Please design the end piece that keeps a track wheel on its axle stub. The wheel turns on a fixed plastic bushing that reaches past the stub, and your piece must also support that overhang.

From the stub's end face, outward: the bushing ends at 9.4 mm, the wheel's hub at 9.0 mm, and the inside of the wheel cover is at 14 mm. The bushing's bore is 19.1 mm at the stub's end and 19.3 mm at its own. The hub is 29.6 mm across, round a bushing of about 23.3 mm. Both are acetal, and the wheel turns at about 18 rpm. The stub has a hole on its axis for a 4.2 mm thread-forming screw, and six ribs 60° apart, 2.0 mm wide at the end face, with open spaces between them outside 4.6 mm radius. Two opposite spaces also hold the bushing's lugs, which lie outside 7.9 mm radius and end 1 mm below the stub's end face.

The wheel pulls outward with up to 25 N and carries 150 N radially, centred 3 mm inboard of the datum. Wet, sandy, 80,000 a year.

One moulded acetal piece does both jobs: a spigot inside the bushing and a flange over the wheel's hub. Acetal wears faster on an acetal hub than on steel, but 25 N on the hub's 250 mm² end face is only 0.1 N/mm², at 25 mm/s. That is light enough to run without grease.

The spigot grows from 19.0 to 19.2 mm in diameter and follows the bushing's bore with about 0.06 mm to spare all round, so the overhanging end can't sag. The flange is 30 mm across and 2.6 mm thick. It seats on the bushing, not on the hub, which leaves 0.4 mm to the wheel's hub however tight the screw is.

The middle is hollow down to a 2.6 mm floor. That keeps the walls even and sinks the screw's head well below the cover.

A rubbing wheel could turn the disc and slacken the screw. Two 3 mm pegs at 7 mm radius reach 3 mm into the spaces between the stub's ribs and limit that. They have 9° of play each way, so in one swing the disc can back the screw off by 18° at most, or 0.07 mm at its 1.4 mm pitch. A wheel that keeps reversing could repeat that, so the pegs alone don't rule out that the screw works loose; a run with many reversals in wet sand must show that it stays tight. The pegs must go into spaces without a bushing lug; on the lugs they would hold the disc 2 mm off its seat.

CAD program (CadQuery, mm):

```python
"""Wheel retainer. Screwed to the stub's end; it carries the bushing's outer end and keeps the wheel on.
z counts outward from the foot of the stub; the stub's end face, the brief's datum, is at z = 27."""

import cadquery as cq

DRAFT = 0.6  # least draft, on ribs, bosses and bores
STUB_D = 19.4
STUB_END = 27
BUSH_END = 36.4
DISC_T = 2.6
LARGE = 4.2
CLEAR = {LARGE: 4.6}

spigot = STUB_D / 2 - 0.12
retainer = (
    cq.Workplane("XZ")
    .polyline([
        (CLEAR[LARGE] / 2, STUB_END),
        (spigot - 0.6, STUB_END),
        (spigot - 0.1, STUB_END + 0.5),
        (spigot, BUSH_END),
        (15, BUSH_END),
        (15, BUSH_END + DISC_T),
        (spigot - 2.3, BUSH_END + DISC_T),
        (spigot - 2.6, STUB_END + DISC_T),
        (CLEAR[LARGE] / 2, STUB_END + DISC_T),
    ])
    .close()
    .revolve(360, (0, 0, 0), (0, 1, 0))
)
pegs = (
    cq.Workplane("XY", origin=(0, 0, STUB_END))
    .polarArray(7, 30, 360, 2)
    .circle(3 / 2)
    .extrude(-3, taper=DRAFT)
)

result = retainer.union(pegs)
```
